Design the piece that joins a prosthetic hand to its wrist. Datum: the plane on which the hand's metal chassis sits, with the wrist's axis as centre. The chassis is held by two M3 screws at y 13.8, z ±4.5 mm. A 3.2 mm cable housing is bonded in, on a line from y 12, z 13.5 at the datum to y 16.5, z 9 at 5 mm toward the wrist. The wrist has an M12 x 1.5 thread, which opens on a flat 10 mm beyond its tilt axis. A shim, 16 mm across and 1.5 mm thick, lies between that flat and the hand's shoulder. It is faced at the fitting until the thumb stands on top, and then bonded to the shoulder. The wrist's 55 mm cap reaches 7 mm beyond the tilt axis, and the hand must tilt 15° either way without touching. A soft cuff of 47.7 mm bore goes round it. It carries 2 kg held 155 mm away. 500 a year, exposed to sweat.

Disc, neck and stud are all round and share the wrist's axis, so they are turned as one piece of aluminium 7075-T6. That keeps the hand light. Left bare, this alloy pits in sweat, most of all where it meets the stainless steel of chassis and wrist. So the piece gets 10 µm of sealed anodising all over, after drilling and threading. About half of the film stands proud, and takes 0.02 mm of play from each thread, which the usual 6g allowance covers.

The disc is 47.2 mm across, a close fit in the cuff, and 5 mm thick for the two M3 threads. A neck of 16 mm diameter and 8 mm length holds it off the wrist. Without the neck, its rim would strike the cap at 15° of tilt. With it, more than 5 mm stays free for the cuff, less what is faced off the shim.

The stud is 12.5 mm long. A relief at its root, 3 mm long and 9.8 mm in diameter, lets the shoulder seat fully. It is also the weakest section: 2 kg at 155 mm is 3 N m, or 33 MPa.

The housing's hole is 3.4 mm and slanted, so it is drilled in a jig with the screw holes. The disc's inner edge is chamfered 0.8 mm to enter the cuff.

The model, in CadQuery:

```python
"""Hand base. Along z toward the wrist, from the datum. The brief's y is y here too, but its z is -x.

Aluminium 7075-T6, with 10 µm of sealed anodising all over, after drilling and threading.
"""

import cadquery as cq

STUD, STUD_RELIEF, STUD_SHOULDER_D = (12, 1.5, 12.5), 3, 16  # the M12 x 1.5 stud, its relief's length and its shoulder's diameter
HAND_BASE_X, HAND_BASE_D, HAND_NECK, HAND_HOUSING_D = (-11, -6), 47.2, 8, 3.2
HAND_CABLE_HOLE = [(12, 13.5), (16.5, 9)]
CHASSIS_SCREWS = (13.8, 4.5)
HAND_SHOULDER = HAND_BASE_X[1] - HAND_BASE_X[0] + HAND_NECK
HAND_CABLE_WAY = [(x, *place) for x, place in zip(HAND_BASE_X, HAND_CABLE_HOLE)]


def rod(diameter, start, end):
    way = end - start
    return cq.Workplane(cq.Plane(origin=start, normal=way)).circle(diameter / 2).extrude(way.Length)


def hand_cable_hole():
    return [cq.Vector(-z, y, x - HAND_BASE_X[0]) for x, y, z in HAND_CABLE_WAY]


size, _, length = STUD
thick, radius, neck = HAND_BASE_X[1] - HAND_BASE_X[0], HAND_BASE_D / 2, STUD_SHOULDER_D / 2
base = (
    cq.Workplane("XZ")
    .polyline([(0, 0), (radius - 0.8, 0), (radius, 0.8), (radius, thick), (neck, thick), (neck, HAND_SHOULDER), (size / 2 - 1.1, HAND_SHOULDER),
               (size / 2 - 1.1, HAND_SHOULDER + STUD_RELIEF), (size / 2, HAND_SHOULDER + STUD_RELIEF),
               (size / 2, HAND_SHOULDER + length - 1), (size / 2 - 1, HAND_SHOULDER + length), (0, HAND_SHOULDER + length)])
    .close()
    .revolve(360, (0, 0), (0, 1))
)
y, z = CHASSIS_SCREWS
base = base.cut(cq.Workplane("XY").pushPoints([(z, y), (-z, y)]).circle(1.5).extrude(thick))
inner, outer = hand_cable_hole()
base = base.cut(rod(HAND_HOUSING_D + 0.2, inner * 1.5 - outer * 0.5, outer * 1.5 - inner * 0.5))

result = base
```
